Needed: 50 steel hoops a year, two for each capstan model. The hoop closes the top of a ring of upright steel posts round a wooden head, and ties the posts together.

Datum is the top of the posts, on the head's axis.
- The posts, 16 or 18 of them, span 59.5 to 61.8 mm radius.
- They rise from a steel ring of 62.5 mm outer radius, which the hoop should match by eye.
- The wooden head is lowered through the hoop. Its radius is 58.8 mm and can grow by 0.63 mm in damp air.
- A wooden lip of 61 mm radius overhangs 7 mm above the posts and must not be lifted by the hoop.
- It carries no working load, only knocks. Fingers touch it whenever the cap above is lifted.

A ring this size turned from solid would be nearly all swarf. I cut a strip of mild steel, roll it, weld the joint and file it flush inside and out. Then I stretch the hoop on a round mandrel until a 119 mm disc drops through, and tumble it, so that no edge is left to catch a finger. One thickness throughout keeps the rolling simple.

The bore radius is 59.5 mm, in line with the posts' inner faces, so the wood passes through and still has 0.07 mm when fully swollen. A hoop straight from the rolls and the welding is not as true as that, hence the disc, which must drop through again once the hoop is welded to its posts. The outer radius is 62.5 mm, to match the lower ring. That makes the strip 3 mm thick, which covers the full 2.3 mm of each post and overhangs it by 0.7 mm outside.

The height is 6.7 mm. The lip overhead therefore clears the steel by 0.3 mm and hides the gap round the wood. Mild steel welds readily to the posts, and the hoop is blackened with them afterwards.

The model, in CadQuery:

```python
"""Hoop."""

import cadquery as cq

EASE = 0.3  # play of a dry fit in wood or laser-cut steel
HEAD_R = 62.5
DISC_R = 59.5
HOOP_H = 7

hoop = cq.Workplane("XY").circle(HEAD_R).circle(DISC_R).extrude(HOOP_H - EASE)

result = hoop
```
